Please design the threaded fitting through which a robot's disinfectant tank is drained.

Datum: the hole's axis and the outer face of the tank wall.
- Tank: moulded HDPE, 3 mm wall, with a milled 30 mm hole. The face round the hole is flat for 48 mm across.
- Coupling: a bought self-sealing type with a G1/2 male thread, 16 long. It seals on a bonded washer, 28.6 outside and 2.5 thick, against your fitting's outer face.

The tank holds up to 300 mm of liquid, dilute chlorine or peroxide, so pressure is negligible. What matters is the spanner: the coupling is tightened by hand tool and must not twist the fitting loose. The joint to the tank must stay tight for the robot's life. One per robot, so 200 a year.

A moulded 3 mm wall can't hold a G1/2 thread, so the thread needs a piece of its own. Made of HDPE like the tank, it can be spin-welded in. That joint leaves no gasket to age and resists the spanner's twist.

The boss is turned from bar, tapped and parted off. Its body is 29.8 mm across and enters the 30 mm hole behind a 1 mm chamfer. A flange of 40 × 3 mm lies on the tank's face. It stays inside the 48 mm flat, gives the weld a broad ring, and offers the bonded washer a smooth seat beyond its 28.6 mm.

The whole piece is 16 mm long and threaded right through. With the washer in place the coupling engages 13.5 mm, more than seven turns, which suits a soft plastic thread. Round the thread 4.4 mm of wall remain.

CAD program (CadQuery, mm):

```python
"""Drain boss. Spin-welded into the tank, tapped G1/2."""

import cadquery as cq

DRAIN_BOSS_D = 30
DRAIN_FLANGE_D = 40
DRAIN_FLANGE_T = 3
DRAIN_L = 16
G_HALF = 20.955

flange = (
    cq.Workplane("XY")
    .circle(DRAIN_FLANGE_D / 2)
    .extrude(DRAIN_FLANGE_T)
    .faces(">Z")
    .edges()
    .chamfer(0.5)
)

result = (
    flange.faces("<Z")
    .workplane()
    .circle((DRAIN_BOSS_D - 0.2) / 2)
    .extrude(DRAIN_L - DRAIN_FLANGE_T)
    .faces("<Z")
    .edges()
    .chamfer(1)
    .faces("<Z")
    .workplane()
    .hole(G_HALF)
)
```
